The hood closes the top of a SCARA robot's forearm. Datum: the elbow axis and the chassis' seam; x is negative toward the tool.

- Seam: x −478 to 115, half width 59 at the front and 96 at the rear, corners 40 and 50. The gasket on it is 2 mm when squeezed. A lip 3.5 mm inside the edge rises 5 mm.
- Posts with M4 threads end at height 112 at (−394, ±41), and at 158 at (−30, ±58) and (18, ±60).
- Contents reach 155 over the elbow and 110 round x −125.
- A tower, 125 × 54 mm with 18 and 16 mm corners, rises through the roof from inside, x −457 to −332. Four M3 screws from below, at (−428, ±36) and (−358, ±36), draw its ears up to height 109.
- An M16 lamp stands at (−4, 38).
- IP54, in full view, on a fast-moving arm. 300 a year, for years.

Large, light, coloured and shaped to its contents: a moulding in PC-ABS, 3 mm thick. Everything opens along one direction, so a mould of two halves will do. The sides lean in by about 5°.

The roof follows what is inside. A hump at height 164 covers the elbow, and a lower deck at 118 runs forward to the tower. One roof at hump height would add bulk over the fast end of the arm.

Six screws sit in dimples 10 mm wide and 3 mm deep. Their floors rest on the posts and have 6.2 mm holes for metal sleeves, so the screws clamp metal and the posts alone set the gasket's squeeze.

The tower's mouth has 0.2 mm of play all round. Beside it four bosses, 8.5 mm across, hang down to height 109 and take heat-set M3 inserts. They stop the tower's ears there, which limits the squeeze of its gasket.

The part in build123d (millimetres):

```python
"""Hood. x and y count from the elbow axis (in TOWER and TOWER_SCREWS, x counts from NOSE), z from the floor: the chassis' seam lies at z = 528."""

import math
from build123d import *

FOREARM = 420
COVER_WALL = 3
SQUEEZED = 2
LIMITER_PLAY = 0.2
THIN_LIMITER = {3: 5, 4: 6}
INSERT = (4, 5)


def pairs(*spots):
    return [(x, side * y) for x, y in spots for side in (1, -1)]


def around(centre, spots):
    return [(centre[0] + x, centre[1] + y) for x, y in spots]


NOSE = -FOREARM
RIM = 533
ROOF = 646
HUMP = 692
TOWER_TOP = 836
SEAM = RIM - 5


def arm(front=0, side=0, rear=0):
    """Half the forearm's plan, drawn in by so much at its front, sides and rear."""
    return [(NOSE - 58 + front, 59 - side, 40 - min(front, side)), (115 - rear, 96 - side, 50 - min(rear, side))]


HOOD = [(SEAM + SQUEEZED, arm()), (541, arm(0.3, 0.3, 0.3)), (547, arm(0.7, 1, 4)), (700, arm(10, 15, 30))]
HOOD_FACET = [(-388, HOOD[0][0], 0.5), (-269, HOOD[0][0], -1.5), (-234, 563, 2.3)]  # x, z, depth: a slanting crease low on each side, in line with one on the chassis
HOOD_CREST = [(-500, 500, 0), (140, 500, 0), (140, 656, 0), (35, HUMP, 140), (-92, HUMP, 35), (-146, 600, 14), (-280, 628, 40), (-500, 566, 0)]
HOOD_DECK = [(550, [(NOSE - 52, 53.5, 34), (-40, 80, 20)]), (ROOF, [(NOSE - 44, 46, 27), (-40, 72, 20)])]
HOOD_BLEND = 4  # the radius where the deck meets crest and hump
HOOD_SCREWS = {ROOF: pairs((NOSE + 26, 41)), HUMP: pairs((-30, 58), (18, 60))}  # by the height of the roof round them
DIMPLE = 10
DIMPLE_DEPTH = 3
LAMP, LAMP_THREAD = (-4, 38), 16
TOWER_ROOT = ROOF - COVER_WALL - SQUEEZED
TOWER = [(TOWER_ROOT, [(-37, 27, 18), (88, 27, 16)]), (770, [(-29, 24.5, 15), (85, 24.5, 14)]), (TOWER_TOP, [(-25, 23, 13), (69, 23, 13)])]
TOWER_PLAY = 0.2
TOWER_SCREWS = pairs((-8, 36), (62, 36))
TOWER_BOSS = 8.5
TOWER_SEAT = ROOF - COVER_WALL - INSERT[1] - 1
HIGH = (Align.CENTER, Align.CENTER, Align.MAX)


def inset(corners, by):
    """Anticlockwise corners (x, y, radius), drawn in all round."""
    moved = []
    for before, (x, y, r), after in zip(corners[-1:] + corners[:-1], corners, corners[1:] + corners[:1]):
        u, v = (Vector(x, y) - Vector(*before[:2])).normalized(), (Vector(*after[:2]) - Vector(x, y)).normalized()
        shift = Vector(-u.Y - v.Y, u.X + v.X) * (by / (1 + u.dot(v)))
        moved.append((x + shift.X, y + shift.Y, r and max(r - math.copysign(1, u.cross(v).Z) * by, 1)))
    return moved


def rounding(before, corner, after, radius):
    """Where an arc of that radius leaves the first leg of a corner, its middle, and where it meets the second."""
    u, v = (before - corner).normalized(), (after - corner).normalized()
    half = math.acos(u.dot(v)) / 2
    leg = radius / math.tan(half)
    return corner + u * leg, corner + (u + v).normalized() * (radius / math.sin(half) - radius), corner + v * leg


def outline(corners, by=0):
    """The face inside rounded corners."""
    corners = inset(corners, by)
    points = [Vector(*c[:2]) for c in corners]
    arcs = [rounding(a, p, b, c[2]) for a, p, b, c in zip(points[-1:] + points[:-1], points, points[1:] + points[:1], corners)]
    edges = []
    for corner, arc, following in zip(corners, arcs, arcs[1:] + arcs[:1]):
        if corner[2]:
            edges.append(Edge.make_three_point_arc(*arc))
        edges.append(Edge.make_line(arc[2], following[0]))
    return Face(Wire(edges))


def both(half):
    return [(x, -y, r) for x, y, r in half] + half[::-1]


def plan(z, half, by=0):
    return outline(both(half), by).moved(Pos(Z=z))


def plans(rows, by=0):
    return [plan(z, half, by) for z, half in rows]


def across(corners, by=0):
    """A side view (x, z, radius), drawn out right across the robot."""
    return Solid.extrude(Plane.XZ.offset(-150) * outline(corners, by), (0, -300, 0))


def chamfered(points):
    """Points (diameter, z); a third number breaks that corner."""
    out = []
    for before, point, after in zip(points[-1:] + points[:-1], points, points[1:] + points[:1]):
        here = Vector(point[0] / 2, point[1])
        if len(point) == 2:
            out.append(point)
            continue
        for other in (before, after):
            end = here + (Vector(other[0] / 2, other[1]) - here).normalized() * point[2]
            out.append((round(2 * end.X, 3), round(end.Y, 3)))
    return out


def section(points, x=0):
    """Half the section of a round piece, from points (diameter, z)."""
    return Face(Wire.make_polygon([(x + d / 2, 0, z) for d, z in chamfered(points)]))


def peg(spot, low, high, d_low, d_high):
    """A drafted round boss or pin."""
    return Solid.revolve(section([(0, low), (d_low, low), (d_high, high), (0, high)]), 360, Axis.Z).moved(Pos(*spot))


def drill(*patterns):
    """Cuts holes from the part that is being built."""
    for holes in patterns:
        with Locations(holes.places()):
            Cylinder(holes.d / 2, holes.depth, align=HIGH, mode=Mode.SUBTRACT)
            if holes.drill_depth > holes.depth:
                Cylinder(holes.drill / 2, holes.drill_depth, align=HIGH, mode=Mode.SUBTRACT)


def brink(faces):
    """The edges round a patch of faces."""
    edges = [edge for face in faces for edge in face.edges()]
    return [edge for edge in edges if sum(edge.is_same(other) for other in edges) == 1]


def turned(points, *patterns):
    with BuildPart() as piece:
        revolve(section(points), Axis.Z)
        drill(*patterns)
    return piece.part


def on_side(x, z, depth, side):
    """A point so deep in one side of the forearm."""
    (x0, y0, _), (x1, y1, _) = arm()
    return Vector(x, side * (y0 + (y1 - y0) * (x - x0) / (x1 - x0) - depth), z)


def moulded(skin, room, bosses, openings):
    with BuildPart() as hollow:
        add(room)
        if bosses:
            add(bosses, mode=Mode.SUBTRACT)
    with BuildPart() as cover:
        add(skin)
        add(hollow.part, mode=Mode.SUBTRACT)
        add(openings, mode=Mode.SUBTRACT)
    return cover.part


def hood_shell(wall=0):
    rows = [(HOOD[0][0] - bool(wall), HOOD[0][1]), *HOOD[1:]]
    with BuildPart() as deck:
        loft([plan(*HOOD_DECK[0], wall), plan(ROOF - wall, HOOD_DECK[1][1], wall)], ruled=True)
        fillet(deck.faces().sort_by(Axis.Z)[-1].edges(), 5.5 - wall)
    with BuildPart() as body:
        loft(plans(rows, wall), ruled=True)
        add(across(HOOD_CREST, wall), mode=Mode.INTERSECT)
        fillet(brink([face for face in body.faces() if face.center().Z > 555 and face.normal_at().Z > 0.4]), 9 - wall)
        add(deck.part)
        fillet(body.edges(Select.NEW), HOOD_BLEND + wall)
        for side in (1, -1) * (not wall):
            add(Solid.extrude(Face(Wire.make_polygon([on_side(*corner, side) for corner in HOOD_FACET])), (30, -0.5 * side, 0)))
    return body.part


def hood_form():
    bosses, openings = [], [peg(LAMP, HUMP - COVER_WALL, HUMP + 1, LAMP_THREAD + 0.3, LAMP_THREAD + 0.3)]
    wide = THIN_LIMITER[4] + LIMITER_PLAY
    for top, spots in HOOD_SCREWS.items():
        seat = top - DIMPLE_DEPTH
        for spot in spots:
            bosses.append(peg(spot, seat - COVER_WALL, top, DIMPLE + 4, DIMPLE + 5))
            openings += [peg(spot, seat, top + 1, DIMPLE - 0.5, DIMPLE), peg(spot, seat - COVER_WALL, seat, wide, wide)]
    boss = turned([(INSERT[0], TOWER_SEAT), (TOWER_BOSS, TOWER_SEAT), (TOWER_BOSS + 0.4, ROOF), (INSERT[0], ROOF)])
    bosses += [boss.moved(Pos(*spot)) for spot in around((NOSE, 0), TOWER_SCREWS)]
    openings.append(Solid.extrude(plan(ROOF - COVER_WALL, TOWER[0][1], -TOWER_PLAY), (0, 0, COVER_WALL + 1)).moved(Pos(NOSE, 0)))
    return hood_shell(), hood_shell(COVER_WALL), bosses, openings


result = moulded(*hood_form())
```
